- Closes the open top of a welding robot's turret over a servo motor and its leads.
- Datum: the turret's axis and its milled rim (z = 0); x forwards, y left.
- The opening spans x −180 to 52 and y −108 to 175.
- M5 threads in the rim at (22, −115), (−81, −100), (−184, −12), (−108, 149), (22, 181).
- In front, an upright hood wall at x = 66 carries foam 6 mm thick, which wants about a third of squeeze. The foam spans y −114 to 182 and rises to z = 60.
- The motor's encoder, 99 mm across, rises to z = 66 at (−50, 87).
- A steel plate stands upright at y = 204.
- IP56, spatter, knocks from tools. Removed for service from above.
- Yearly need: 400.

A domed cover with deep screw points is awkward in sheet metal. Moulded polycarbonate takes knocks, and the shape allows a plain two-part tool that opens vertically, which 400 a year can carry.

Walls are about 3 mm at the crown and the foot, and thin to about 2.3 mm on the flanks. The dome is 78 mm high with its crown over the motor, which leaves 9 mm above the middle of the encoder and less at its edges. On the left it ends at y = 190, 14 mm short of the steel plate.

The five screws sit at the bottom of wells, on 4 mm floors at the rim, so they clamp the rim and not the dome. The wells widen upwards from 10 mm, and their outsides narrow towards the rim, so both tool halves draw freely.

The front is a closed upright wall, 3.7 mm from the hood at the foot, with only 0.6° of draft. More draft would leave the foam loose at the top.

Thread locker cracks polycarbonate, so the screws have a nylon patch. They are tightened by 0.3 N·m on top of the torque that turns them in against the patch; a driver set to 0.3 N·m in all could stop before the heads clamp. Neutral silicone seals the rim.

CAD program (CadQuery, mm):

```python
"""J1 dust cover, where it sits on the robot: x = y = 0 is the turret's axis, and the milled rim, z = 0 in the brief, lies at z = 330 here."""

import math
import cadquery as cq

CLEARANCE = {3: 3.4, 4: 4.5, 5: 5.5, 6: 6.6, 8: 9, 10: 11, 12: 13.5}


def posts(spots, z, diameter, height, top):
    """Round cones that stand on the spots at height z."""
    cone = cq.Solid.makeCone(diameter / 2, top / 2, height)
    return cq.Workplane("XY", origin=(0, 0, z)).pushPoints(spots).eachpoint(lambda place: cone.moved(place))


RIM_Z = 330
HOOD_BACK = 66  # a wall shuts the hood behind, and the rim runs on across its foot; it stands upright, to be milled with the rim
COVER_WALL = 3
J1_COVER_BOLTS = [(22, -115), (-81, -100), (-184, -12), (-108, 149), (22, 181)]
BOLT_D, BOLT_GRIP = 5, 4  # grip is what the screws clamp
DOME_RIM = [(150, -110), (75, -124), (0, -126), (-70, -115), (-132, -89), (-176, -50), (-195, 4), (-187, 68), (-151, 128), (-85, 171), (0, 189), (75, 187), (160, 155), (215, 30)]
DOME_CROWN = (-25, 85)
DOME = [(0, 1, 1), (26, 0.9, 0.97), (48, 0.78, 0.9), (64, 0.63, 0.76), (74, 0.42, 0.54), (78, 0.2, 0.28)]  # height, and how far the rim reaches on the right and on the left
SEAM_GAP, SEAM_DRAFT = 3.7, 0.6  # between the cover's front and the hood, at the rim; degrees


def dome(wall=0):
    sections = []
    crown = cq.Vector(*DOME_CROWN, 0)
    for high, right, left in DOME:
        z = RIM_Z + high - wall * (high / DOME[-1][0] if high else 0.5)
        spots = []
        for x, y in DOME_RIM:
            out = cq.Vector(x, y, 0) - crown
            way = out.normalized()
            share = right + (left - right) * (1 + way.dot(cq.Vector(-0.5, 0.87, 0))) / 2
            spots.append(crown + out * share - way * (wall * (1.1 - high / 90)) + cq.Vector(0, 0, z))
        edge = cq.Edge.makeSpline(spots, periodic=True, parameters=list(range(len(spots) + 1)))
        sections.append(cq.Wire.assembleEdges([edge]))
    return cq.Workplane(obj=cq.Solid.makeLoft(sections))


def before_hood(wall):
    """All that lies ahead of the cover's front."""
    x, lean = HOOD_BACK - SEAM_GAP - wall, math.tan(math.radians(SEAM_DRAFT))
    return (
        cq.Workplane("XZ")
        .polyline([(x + 10 * lean, RIM_Z - 10), (300, RIM_Z - 10), (300, RIM_Z + 100), (x - 100 * lean, RIM_Z + 100)])
        .close()
        .extrude(250, both=True)
    )


# The outside with the screws' wells
seat_z = RIM_Z + BOLT_GRIP
bolt_holes = (
    cq.Workplane("XY", origin=(0, 0, RIM_Z))
    .pushPoints(J1_COVER_BOLTS)
    .circle(CLEARANCE[BOLT_D] / 2)
    .extrude(BOLT_GRIP)
)
skin = (
    dome()
    .cut(before_hood(0))
    .cut(posts(J1_COVER_BOLTS, seat_z, 10, 80, 14))
    .cut(bolt_holes)
)

# The room inside
room = (
    dome(COVER_WALL)
    .cut(before_hood(COVER_WALL))
    .cut(posts(J1_COVER_BOLTS, seat_z - 8, 15, 88, 19.5))
)

result = skin.cut(room)
```
